Part of a panelboard's front has no breakers behind it and must be shut. Live bars lie about 158 mm behind.

Origin: middle of the two brackets that carry the plate, z = 0 on their front faces. Each bracket has two #10-32 threads, at x = ±203, y = ±52.5, and occupies y = -64.5 to 64.5. Below, a breaker cover ends at y = -70.3. Above, the top trim's lip comes down at y = 69 to 71, and the plate must tuck under it. The side trims' lips come down at x = 217 to 219. All lips end at z = 1.5.

People lean a hand on it, and it shouldn't dish. It must be earthed through its fixings and come off only with a tool. Dry indoor air. We build 3,000 panels a year with one each.

One a panel doesn't pay for a die, so this is 1.5 mm DC01, laser-cut, folded and powder-coated. The 1.5 mm brings its front just up to the trims' lips, which then hold its edges.

It is 449 mm wide, so both ends lie under the side lips. In height it runs from y = -69.7, a 0.6 mm seam to the cover, to 77.7, well past the top lip, so no gap opens there.

A flat sheet this size would dish under a hand. Both long edges are therefore folded back to an overall depth of 12 mm. That lifts the section's second moment from about 41 to 1,300 mm⁴ across the 406 mm between screws. The folds pass outside the brackets with more than 3 mm to spare.

Four 5.6 mm holes take the screws, whose heads must also bond the plate to earth. They can't be relied on to do so through powder coat, so the front must be masked 12 mm across round each hole before it is coated. The 10.3 mm heads then bear on bare steel, which dry indoor air allows.

CAD program (CadQuery, mm):

```python
"""Four-row filler."""

import cadquery as cq

SIDES = (1, -1)
ROW = 35  # pole pitch, the unit of the breaker space
CLEAR_10 = 5.6
SEAM = 0.3
PLATE_T = 1.5
FILLER_R = 1
FILLER_SCREW_X = 203
FILLER_X, FILLER_FLANGE = 224.5, 12
TUCK = 8  # of the end fillers under the trims
FILLER_SCREW_PITCH = 3 * ROW


def both_sides(points):
    return [(s * x, y) for s in SIDES for x, y in points]


y0 = -2 * ROW
y1 = 2 * ROW + TUCK
screws = [(FILLER_SCREW_X, s * FILLER_SCREW_PITCH / 2) for s in SIDES]
hole = CLEAR_10

width = y1 - y0 - 2 * SEAM
base = cq.Workplane("XY", origin=(0, (y0 + y1) / 2, PLATE_T - FILLER_FLANGE))

inside = (
    base.box(2 * FILLER_X, width - 2 * PLATE_T, FILLER_FLANGE - PLATE_T, centered=(True, True, False))
    .edges("|X and >Z")
    .fillet(FILLER_R)
)
plate = (
    base.box(2 * FILLER_X, width, FILLER_FLANGE, centered=(True, True, False))
    .edges("|X and >Z")
    .fillet(FILLER_R + PLATE_T)
    .cut(inside)
    .faces(">Z")
    .workplane(origin=(0, 0, 0))
    .pushPoints(both_sides(screws))
    .hole(hole)
)

result = plate
```
